- Hangs one shoulder drive of a delta robot under its base plate and sets the drive's axis.
- Datum: the shoulder axis, and the arm's middle plane square to it.
- Base plate: underside 75 mm above the axis. Three M8 screws come down 31.5 mm behind the arm's plane, at −55, 0 and +55 mm across. Two 6 mm dowels stand 6 mm out of the plate at ±29; their spacing scatters by 0.03 mm.
- Reducer: slides in from behind; 110 mm pilot, and a 145 mm flange that bears 44 mm behind the arm's plane, with eight M5 screws on 135 mm.
- Zeroing: an 8 mm pin through the arm, 72 mm from the axis, 45° below level.
- Cover: inner walls 152 mm apart, floor 78 mm below the axis, lower corners rounded to 23 mm inside; one M5 screw each side, 66 above the axis and 33 behind the arm's plane.
- Load: 267 N m about the axis; 12 kg of drive overhung behind.
- 360 a year.

What matters is that the reducer's axis stands parallel to the plate and repeats from drive to drive. So this is a 25 mm block of 6061-T6, with bore, face, foot and zeroing hole milled in one set-up.

The foot is the block's own top edge, and the screw row runs down its middle. Between bore and foot stand 20 mm of metal, enough for 16 mm of M8 thread. The torque pries on the outer screws with 267 / 0.110 = 2.4 kN.

One dowel enters a round hole of 6.02 mm. The other enters a slot 8 mm long that points at the first, so it sets the angle but takes up the scatter in spacing. Two round holes could bind.

At the top the block is 151.4 mm wide, 0.3 mm from each cover wall, where the cover's screws pull. Lower down it draws in to 147.4 mm to stay off the moulded walls. A 1.5 mm chamfer on the rear edges leads the cover on.

The model, in CadQuery:

```python
"""Drive bracket. Origin on the shoulder axis in the front face, 19 mm behind the arm's middle plane; y up, z to the rear."""

import math
import cadquery as cq

SHOULDER_DROP = 100
MASTER_D, MASTER_R, MASTER_ANGLE = 8, 72, -45  # a pin through arm and bracket sets a shoulder's zero
PLATE_T = 25
UNDERSIDE = SHOULDER_DROP - PLATE_T
BRACKET_Z, BRACKET_T = 19, 25
BRACKET_SCREWS, BRACKET_DOWELS = (-55, 0, 55), (-29, 29)
DOWEL_D = 6
DOWEL_SEAT = 7
DOWEL_SLOT = 8
DOWEL_PLAY = 0.02
DOWEL_FIT = DOWEL_D + DOWEL_PLAY  # the slot's width is gauged with pins, to +0.02 / 0
BRACKET_LEAD = 1.5  # leads the cover on
RAIL_H = 18
COVER_SCREW_Y, COVER_SCREW_Z = UNDERSIDE - RAIL_H / 2, (33, 142)
COVER_HALF = 79
COVER_BOTTOM = -81
COVER_EDGE = 26
COVER_WALL = 3
COVER_PLAY, COVER_ROOM = 0.3, 2.3  # at routed edges and the springy tops of the sides; at all other moulded faces
BRACKET_HALF = COVER_HALF - COVER_WALL - COVER_PLAY
REDUCER_PILOT = 110
REDUCER_PCD = 135
PITCH = {3: 0.5, 4: 0.7, 5: 0.8, 6: 1, 8: 1.25, 10: 1.5, 12: 1.75}
THREAD_DEPTH = {"bracket": 16, "cover": 10, "edge": 14, "reducer": 16, "motor": 18, "stud": 20.5, "wrist": 7, "port": 8, "clip": 10, "tool": 7}
LEAD_IN, EDGE_BREAK, SEAT_PLAY = 0.5, 0.3, 0.03


def polar(radius, angle):
    return radius * math.cos(math.radians(angle)), radius * math.sin(math.radians(angle))


def tapped(body, plane, d, depth):
    """A blind thread, drilled three pitches deeper."""
    drill = round(d - PITCH[d], 1)
    return body.copyWorkplane(cq.Workplane(plane)).cboreHole(drill, d, depth, depth + 3 * PITCH[d])


def lead_in(body, plane, size=EDGE_BREAK):
    reach = cq.Vector(DOWEL_SLOT, 0.1, DOWEL_SLOT)
    low, high = plane.origin - reach, plane.origin + reach
    mouth = cq.selectors.BoxSelector(low.toTuple(), high.toTuple(), boundingbox=True)
    return body.edges(mouth).chamfer(size)


def dowel_slot(body, plane):
    """A blind slot along the plane's x, with a lead-in: only its flanks meet the dowel."""
    body = body.copyWorkplane(cq.Workplane(plane)).slot2D(DOWEL_SLOT, DOWEL_FIT).cutBlind(-DOWEL_SEAT)
    return lead_in(body, plane)


def bracket_blank():
    """It meets the cover only at the screws; below them its sides draw in."""
    side = [(COVER_HALF - COVER_WALL - COVER_ROOM, COVER_BOTTOM + COVER_WALL + COVER_ROOM), (BRACKET_HALF, UNDERSIDE - RAIL_H), (BRACKET_HALF, UNDERSIDE)]
    return (
        cq.Workplane("XY")
        .polyline(side + [(-x, y) for x, y in side[::-1]])
        .close()
        .extrude(BRACKET_T)
        .edges("|Z")
        .edges("<Y")
        .fillet(COVER_EDGE - COVER_WALL)
    )


BRACKET_SIDE_HOLES = [cq.Plane((s * BRACKET_HALF, COVER_SCREW_Y, COVER_SCREW_Z[0] - BRACKET_Z), (0, 1, 0), (s, 0, 0)) for s in (-1, 1)]
BRACKET_HOLE, BRACKET_SLOT = [cq.Plane((x, UNDERSIDE, BRACKET_T / 2), (1, 0, 0), (0, 1, 0)) for x in BRACKET_DOWELS]
MASTER_AT = polar(MASTER_R, MASTER_ANGLE)

rear = cq.Workplane("XY", origin=(0, 0, BRACKET_T))
top = cq.Workplane(cq.Plane((0, UNDERSIDE, BRACKET_T / 2), (1, 0, 0), (0, 1, 0)))

bracket = (
    bracket_blank()
    .faces(">Z")
    .edges()
    .chamfer(BRACKET_LEAD)
    .copyWorkplane(rear)
    .pushPoints([(0, 0)])
    .hole(REDUCER_PILOT + SEAT_PLAY)
    .faces(">Z")
    .edges(cq.selectors.RadiusNthSelector(-1))
    .chamfer(LEAD_IN)
    .copyWorkplane(rear)
    .polarArray(REDUCER_PCD / 2, 22.5, 360, 8)
    .cboreHole(4.2, 5, THREAD_DEPTH["reducer"])
    .copyWorkplane(rear)
    .pushPoints([MASTER_AT])
    .hole(MASTER_D)
    .copyWorkplane(top)
    .pushPoints([(x, 0) for x in BRACKET_SCREWS])
    .cboreHole(6.8, 8, THREAD_DEPTH["bracket"], UNDERSIDE - REDUCER_PILOT / 2 + 1)
    .copyWorkplane(cq.Workplane(BRACKET_HOLE))
    .cboreHole(DOWEL_D - 0.2, DOWEL_FIT, DOWEL_SEAT, DOWEL_SEAT + 1)
)
bracket = lead_in(bracket, BRACKET_HOLE)
bracket = dowel_slot(bracket, BRACKET_SLOT)
for plane in BRACKET_SIDE_HOLES:
    bracket = tapped(bracket, plane, 5, THREAD_DEPTH["cover"])

result = bracket
```
